This cover closes the middle hatch of a small seagoing drone to IP67, and carries solar cells, the sheet winch and deck fittings. From the mast's axis it runs 399 mm aft and 135 mm forward, with half widths of 140 mm aft, 134 in the middle and 112 forward; its gasket lies on a deck crowned to a radius of 420 mm and sets at 3.3 mm. On the centreline pass the mast's 42 mm socket and, 193 mm aft, the winch's 60 mm housing, with M5 bolts 50 mm fore and aft of it. The mast's flange has four M5 screws at 31 mm each way. A switch and two sockets, M12 with flats 10.6 mm apart, stand 105 mm aft on the centreline, 72 aft and 72 to starboard, and 135 aft and 62 to port. Sheet eyes, a vent and a solar lead also need holes. We make 12 a year.

At 1 m depth the sea presses on about 0.14 m² with 10 kPa, or 1.4 kN. A crowned metal sheet carries this and the winch without ribs, and leaves its top free for the cells.

The cover is 2 mm 5052, laser-cut flat with all its holes and then rolled. Its underside has a radius of 423.3 mm, the deck's 420 plus the set gasket, so the squeeze is even. The corners are rounded to 12 mm.

Twenty-two 4.5 mm holes for M4 screws stand 8.5 mm in from the edge, about 74 mm apart along the sides, to keep the pressure on the gasket even.

The mast's hole is 44 mm and the winch's 61 mm, which leaves 1 and 0.5 mm all round. The switch and both sockets get holes of 12.3 mm with flats 10.9 mm apart, so they can't turn when their nuts are tightened or a plug is screwed on.

The model, in CadQuery:

```python
"""Mid hatch cover.

x runs forward from the hull's stern, with the mast's axis at x = 1255; +y is port, and heights are from the parting of the two hull shells.
"""

import math
import cadquery as cq

LENGTH = 2000
WALL = 2.5
DECK_Z = 116
CROWN_R = 420
BOND = 0.2  # glue line
MID_HATCH = ((856, 140), (1123, 134), (1390, 112))
COVER_T = 2
LIMITER_L = 6
GASKET_SET = LIMITER_L - WALL - BOND
SCREW_INSET, SIDE_SCREWS, END_SCREW_Y = 8.5, 8, 64
COVER_R = CROWN_R + GASKET_SET + COVER_T
MID_LEAD = (920, 20)
SOLAR_HOLE = 6
WINCH_X = 1062
WINCH_BOLT = 50
HOUSING_D = 60
MAIN_EYE, GUIDE_EYE, JIB_EYE = (890, 0), (1290, 62), (1326, 0)
EYE_HOLES = 18
SWITCH_AT, VENT_AT, MAST_LEAD_AT = (1150, 0), (1160, 80), (1183, -72)
CHARGE_AT = (1120, 62)
PANEL_HOLE, PANEL_FLATS, PANEL_PLAY = 12.3, 10.6, 0.3  # switch and sockets have two flats on their shanks, in holes to suit; their nuts take thread lock
MAST_X = 1255
SOCKET_D = 42
FLANGE_SCREW = 31


def on_crown(x, y):
    """Square to the hatches' crown, on the covers' top."""
    tilt = -math.degrees(math.asin(y / COVER_R))
    return cq.Location((x, 0, DECK_Z - CROWN_R), (tilt, 0, 0)) * cq.Location((0, 0, COVER_R))


def corners(width, depth):
    return [(sx * width / 2, sy * depth / 2) for sx in (-1, 1) for sy in (-1, 1)]


def hatch_half(hatch, x):
    return sum(w * math.prod((x - u) / (v - u) for u, _ in hatch if u != v) for v, w in hatch)


def hatch_columns(hatch):
    first, last = hatch[0][0] + SCREW_INSET, hatch[2][0] - SCREW_INSET
    return [first + (last - first) * k / (SIDE_SCREWS - 1) for k in range(SIDE_SCREWS)]


def hatch_screws(hatch):
    xs = hatch_columns(hatch)
    return [(x, way * (hatch_half(hatch, x) - SCREW_INSET)) for x in xs for way in (-1, 1)] + [(x, y) for x in (xs[0], xs[-1]) for y in (-END_SCREW_Y, 0, END_SCREW_Y)]


FLANGE_HOLES = [(MAST_X + x, y) for x, y in corners(2 * FLANGE_SCREW, 2 * FLANGE_SCREW)]
WINCH_BOLTS = [(way * WINCH_BOLT, 0) for way in (-1, 1)]
EYES = [on_crown(*at) * cq.Location((0, 0, 0), (0, 0, 1), turn) for at, turn in ((MAIN_EYE, 0), (GUIDE_EYE, -25), (JIB_EYE, -55))]
EYE_SCREWS = [(eye * cq.Location((way * EYE_HOLES / 2, 0, 0))).toTuple()[0][:2] for eye in EYES for way in (-1, 1)]


def rolled(blank, radius, thickness):
    """A plate of that blank's plan, rolled to the deck's crown; radius is its underside."""
    axis = cq.Plane(origin=(-LENGTH / 2, 0, DECK_Z - CROWN_R), xDir=(0, 0, -1), normal=(1, 0, 0))
    skin = cq.Workplane(axis).circle(radius).extrude(2 * LENGTH).faces("%CYLINDER").val()
    face = skin.intersect(blank.val()).clean().Faces()[0]
    return cq.Workplane(obj=face.thicken(thickness if face.normalAt().z > 0 else -thickness))


def hatch_blank(hatch, radius=12):
    aft, fore = hatch[0][0], hatch[2][0]
    port = [(x, hatch_half(hatch, x)) for x in (aft, (aft + fore) / 2, fore)]
    starboard = [(x, -y) for x, y in port]
    return (
        cq.Workplane("XY")
        .moveTo(*starboard[0])
        .threePointArc(starboard[1], starboard[2])
        .lineTo(*port[2])
        .threePointArc(port[1], port[0])
        .close()
        .extrude(2 * DECK_Z)
        .edges("|Z")
        .fillet(radius)
    )


def crown_drills(d, points, depth=40):
    """Plain holes through thin work, square to the crown at each point."""
    drill = cq.Workplane("XY").cylinder(depth, d / 2).val()
    return [drill.moved(on_crown(*at)) for at in points]


def double_d(d, flats, depth):
    """A round with two flats along x."""
    return cq.Workplane("XY").cylinder(depth, d / 2).intersect(cq.Workplane("XY").box(2 * d, flats, 2 * depth))


holes = {4.5: hatch_screws(MID_HATCH) + EYE_SCREWS, 5.5: [(WINCH_X + x, y) for x, y in WINCH_BOLTS], SOLAR_HOLE: [MID_LEAD], 6.6: FLANGE_HOLES,
         12.5: [VENT_AT], SOCKET_D + 2: [(MAST_X, 0)], HOUSING_D + 1: [(WINCH_X, 0)]}
keyed = double_d(PANEL_HOLE, PANEL_FLATS + PANEL_PLAY, 4 * COVER_T).val()

cover = rolled(hatch_blank(MID_HATCH), COVER_R - COVER_T, COVER_T)
cover = cover.cut(cq.Compound.makeCompound([hole for d, points in holes.items() for hole in crown_drills(d, points)]))
for at in (SWITCH_AT, MAST_LEAD_AT, CHARGE_AT):
    cover = cover.cut(cq.Workplane(obj=keyed.moved(on_crown(*at))))

result = cover
```
